This gloss white front of a robot's head frames a touch display and camera and is pressed by visitors' fingers; 1,500 a year, indoors. From the head's centre, x to the rear and z up, a carrier plate at x -116.5 offers screw holes at (y ±90, z 90) and (y ±75, z -73); in front of it lie 1.4 mm foam pads, squeezed to 1 mm, and 8 mm thick units, a display 229 x 149 with a 217 x 136 picture centred at z 8, whose 217.4 x 136.4 glass stands another 2.3 forward, and a camera bar at z 98 with eyes 7.7, 3.7, 9.7, 3.7 and 7.7 wide at y -70, -34, 0, 34 and 70, which stand another 2.2 forward. A helmet of inner radius 151.5 begins behind an arc of radius 258 with its front at x -57, ears cover a radius of 92 on sides at y ±124, a bowl of radius 154 closes the underside, and a collar lies 101 below, radius 126 to 143, while the head nods 5°.

The display sets the front. With a 2.5 mm wall at x -128, 9 mm is left before the carrier, which is exactly display plus squeezed pad. Four bosses of the same depth take 2.9 mm screws from behind, so the shell clamps display and camera without brackets of its own.

It is moulded in gloss white ABS, drawn forward, with 0.6° on the sides.

- The window is 218 x 137, 1 mm larger than the picture. Five round holes suit the camera bar.
- The chin starts 86 mm below the centre and slopes 6.5° down to the rear. At full nod it passes about 3 mm over the collar.
- Five ribs in the brow reach 5 mm under the helmet's edge, 0.3 mm clear, and carry it if someone presses there.
- A 60 x 3 slot under the screen vents the head.
- The arcs of radius 59 cut from its sides stay hidden under the ears.

The part in CadQuery (millimetres):

```python
"""Face shell."""

import math
import cadquery as cq

THIN_WALL = 2.5
SEAM, DRAFT = 0.5, 1
LAP, LAP_T, LAP_PLAY = 5, 1.6, 0.3  # a lip that reaches behind the next shell at a seam
PILOTS = {2.9: 2.4, 3.5: 2.9}  # at the mouth, for thread-forming screws
HEAD_R = 154
SIDE_Y, SIDE_DRAFT = 124, 0.6
FACE_X, FACE_EDGE = -128, 5
BROW_R, BROW_AXIS, BROW_TAPER, BROW_EDGE = 159, -20, 3.5, 8  # the brow is a cone about a line under the centre
CHIN_Z, CHIN_SLOPE, JAW_R, JAW_X, THROAT_R = -86, 6.5, 20, -42, 103
CROWN_X, CROWN_R = -57, 258  # the gold crown reaches forward to this arc
SCREEN_W, SCREEN_H, SCREEN_Z = 218, 137, 8  # window for a 10.1 inch 16:10 panel, 229 x 149 outside
EYE_Z, EYES = 98, [(-70, 8), (-34, 4), (0, 10), (34, 4), (70, 8)]  # y, diameter
MOUTH_W, MOUTH_H, MOUTH_Z = 60, 3, -72  # a slot that vents the head
FACE_BOSSES = [(-90, 90), (90, 90), (-75, -73), (75, -73)]  # y, z
BROW_RIBS = (-76, -40, 0, 40, 76)  # y; their ends carry the helmet's front edge
EAR_HOLE_R = 59
CARRIER_X = -116.5


def tan(angle):
    return math.tan(math.radians(angle))


def frustum(plane, d, length, draft=DRAFT):
    """A cone that starts d across on the plane and widens along its normal."""
    return cq.Solid.makeCone(d / 2, d / 2 + length * tan(draft), length).moved(cq.Location(plane))


def boss(plane, screw, length):
    """A screw boss, from its tip on the plane to its root."""
    return frustum(plane, 2.2 * screw, length, 0.6)


def pilot(plane, screw, depth):
    return frustum(plane, PILOTS[screw], depth, -0.6)


def crown_arc(grow=0):
    """All that lies behind the seam between the white brow and the gold crown."""
    return frustum(cq.Plane((CROWN_X + CROWN_R + 2.4, 0, 0)), 2 * (CROWN_R + grow), 170)


def chin_plane(lift=0):
    """The underside of the face shell."""
    normal = cq.Vector(tan(CHIN_SLOPE), 0, 1).normalized()
    origin = normal * (normal.dot(cq.Vector(FACE_X, 0, CHIN_Z)) + lift)
    return cq.Plane(origin, xDir=(1, 0, -tan(CHIN_SLOPE)), normal=normal)


def jaw_plane():
    """The seam under each ear between the face shell and the chin bowl."""
    return cq.Plane((JAW_X, 0, -95), xDir=(0, 1, 0), normal=(1, 0, -tan(8)))


def face_body(inset=0):
    """The white front of the head as a solid; with an inset, the room inside it."""
    front, back, y = FACE_X + inset, -15 + inset, SIDE_Y - inset
    outline = [(x, side * (y + x * tan(SIDE_DRAFT))) for x, side in ((front, -1), (back, -1), (back, 1), (front, 1))]
    brow = cq.Plane((FACE_X - 1, 0, BROW_AXIS), xDir=(0, 0, -1), normal=(1, 0, 0))
    above = (
        cq.Workplane("XY")
        .box(400, 400, 200, centered=(True, True, False))
        .cut(frustum(brow, 2 * (BROW_R - inset), 140, BROW_TAPER))
    )
    over_chin = cq.Workplane(chin_plane(inset)).box(600, 600, 300, centered=(True, True, False))
    return (
        cq.Workplane("XY")
        .polyline(outline)
        .close()
        .extrude(170, both=True)
        .intersect(over_chin)
        .cut(above)
        .edges()
        .filter(lambda e: e.BoundingBox().xlen > 100 and e.Center().z < 0)
        .fillet(JAW_R - inset)
        .edges()
        .filter(lambda e: e.BoundingBox().xlen > 100 and e.Center().z > 0)
        .fillet(BROW_EDGE - inset)
        .faces("<X")
        .edges()
        .fillet(FACE_EDGE - inset)
    )


def bar(start, width, height, length, draft):
    """A bar along X, centred on its start, that narrows by the draft on all four sides."""
    shrink = 2 * abs(length) * tan(draft)
    return (
        cq.Workplane("YZ", origin=start)
        .rect(width, height)
        .workplane(offset=length)
        .rect(width - shrink, height - shrink)
        .loft(ruled=True)
    )


def brow_rib(y):
    """A rib inside the brow, and its end, which reaches under the helmet."""
    seam = CROWN_X + CROWN_R - math.sqrt(CROWN_R**2 - y**2)
    top = math.sqrt((HEAD_R - THIN_WALL) ** 2 - seam**2 - (abs(y) + LAP_T / 2) ** 2) - LAP_PLAY
    rib = bar((seam, y, top + LAP / 2), LAP_T, 3 * LAP, FACE_X - seam, -SIDE_DRAFT)
    end = bar((seam - 2, y, top - (LAP - 0.2) / 2), LAP_T - 0.1, LAP - 0.2, LAP + 2, DRAFT)
    return rib, end


bosses = [cq.Plane((CARRIER_X, y, z), normal=(-1, 0, 0)) for y, z in FACE_BOSSES]
depth = CARRIER_X - FACE_X - THIN_WALL
jaw = cq.Workplane(jaw_plane()).box(300, 130, 100, centered=(True, True, False))

room = face_body(THIN_WALL)
ends = []
for y in BROW_RIBS:
    rib, end = brow_rib(y)
    room = room.cut(rib)
    ends.append(end)

face = face_body().cut(room).cut(crown_arc(SEAM)).cut(jaw)
for end in ends:
    face = face.union(end)
face = face.cut(cq.Workplane("XZ").circle(EAR_HOLE_R).extrude(150, both=True))
face = face.cut(cq.Workplane(chin_plane()).circle(THROAT_R).extrude(4, both=True))
for b in bosses:
    face = face.union(boss(b, 2.9, depth + 1))
for b in bosses:
    face = face.cut(pilot(b, 2.9, depth + 0.5))

front = cq.Workplane("YZ", origin=(FACE_X, 0, 0))
through = THIN_WALL + 0.5
screen = (
    front.center(0, SCREEN_Z)
    .box(SCREEN_W, SCREEN_H, through, centered=(True, True, False))
    .edges("|X")
    .fillet(2)
)
face = face.cut(screen)
for y, d in EYES:
    face = face.cut(front.center(y, EYE_Z).circle(d / 2).extrude(through))
face = face.cut(front.center(0, MOUTH_Z).slot2D(MOUTH_W, MOUTH_H).extrude(through))

result = face
```
